In each of two wrist drives, 800 pulleys a year in all, a 5M toothed belt 6 mm wide turns an Ø8 shaft at up to 5,500 rpm and 0.9 N m, one to one from a 28-tooth pulley that has a guide rim on the motor's side only. Measured outward from the belt's middle, the shaft's bearing housing, Ø24, reaches to 1 mm, a spacer ring Ø10 on the shaft ends at 1.5 mm, the shaft ends at 10.2 mm with an M3 thread for an end screw and its 2 mm washer, and the cover begins at 13.5 mm. The shaft has a 2 × 2 × 6 mm key.

The bearing housing reaches past the middle of the belt, so a plain pulley would not fit. This one is hollowed to Ø26 from the inner side, 5.5 mm deep, and turns round the Ø24 housing with 1 mm of air. The bearing then stands nearly under the belt, and its pull hardly bends the shaft.

The hub is 9 mm long, from the spacer ring to 10.5 mm. The shaft stops 0.3 mm short of that, so the end screw clamps the hub and not the shaft. With its washer it ends at 12.5 mm, 1 mm under the cover.

Teeth are 8 mm wide for a 6 mm belt. One rim, on the outer side, is enough, because the motor's pulley guards the other edge. 6061 aluminium keeps the spinning mass low, and the key presses on it with about 225 N / (0.8 × 4 mm) = 70 MPa. The pulley is turned, then its 28 grooves are milled and the keyway broached.

The model, in CadQuery:

```python
"""Input pulley."""

import math
import cadquery as cq


def polar(r, angle, at=(0, 0)):
    return at[0] + r * math.cos(math.radians(angle)), at[1] + r * math.sin(math.radians(angle))


LEAD = 0.5
KEYS = {2: (0.8, 1), 3: (1.2, 1.4), 4: (1.5, 1.8), 6: (2.5, 2.8)}  # DIN 6885: how far key and keyway stand above the shaft
HTD = dict(deep=2.16, root=1.56, flank=7, tip=0.48)
WRIST_PULLEY = dict(teeth=28, d=43.42, bore=8, hub=20, wide=8)
PULLEY_RIM = 1.5
BELT_Y = 71.5
SMALL_BEARING = (8, 16, 5, 10.6)
BEND_BEARINGS = (48, 65)
KEYED = dict(key=2, ring=3, hub=9)  # a hub on a key, drawn by an end screw against a ring on the bearing
BELL = BEND_BEARINGS[1] + SMALL_BEARING[2] + KEYED["ring"] - BELT_Y


def pulley_profile(p):
    """Teeth about z = 0 with a lead-in for the belt, then the rim that guides it, then the hub."""
    d, bore, end, rim, hub = p["d"], p["bore"], -p["wide"] / 2, p["wide"] / 2 + PULLEY_RIM, BELL + KEYED["hub"]
    return [(bore, BELL + LEAD), (bore + 0.6, BELL), (26, BELL), (26, end),
            (d - 2, end), (d, end + 1), (d, -end), (d + 5, -end), (d + 5, rim), (p["hub"], rim),
            (p["hub"], hub), (bore + 0.6, hub), (bore, hub - LEAD)]


def groove(p):
    """A groove on the x axis, from rim to rim: tip, flank, root, flank, tip."""
    r, deep, root_r, flank, tip_r = p["d"] / 2, HTD["deep"], HTD["root"], HTD["flank"], HTD["tip"]
    root = (r - deep + root_r, 0)
    angle = flank + math.degrees(math.asin((root_r + tip_r - root[0] * math.sin(math.radians(flank))) / (r - tip_r)))
    tip = polar(r - tip_r, angle)
    (x0, y0), (x1, y1), (x2, y2) = polar(r, angle), polar(tip_r, flank - 90, tip), polar(root_r, flank + 90, root)
    return (
        cq.Workplane("XY", origin=(0, 0, -p["wide"] / 2))
        .moveTo(x0, y0)
        .radiusArc((x1, y1), tip_r)
        .lineTo(x2, y2)
        .radiusArc((r - deep, 0), -root_r)
        .radiusArc((x2, -y2), -root_r)
        .lineTo(x1, -y1)
        .radiusArc((x0, -y0), tip_r)
        .lineTo(r + 1, 0)
        .close()
        .extrude(p["wide"])
    )


p = WRIST_PULLEY
key = KEYED["key"]

wheel = (
    cq.Workplane("XZ")
    .polyline([(d / 2, level) for d, level in pulley_profile(p)])
    .close()
    .revolve(360, (0, 0, 0), (0, 1, 0))
)

gap = groove(p).val()
gaps = cq.Workplane("XY").polarArray(0, 0, 360, p["teeth"]).eachpoint(lambda loc: gap.moved(loc))
keyway = cq.Workplane("XY").box(p["bore"] / 2 + KEYS[key][1], key, 40, centered=(False, True, True))

result = wheel.cut(gaps).cut(keyway)
```
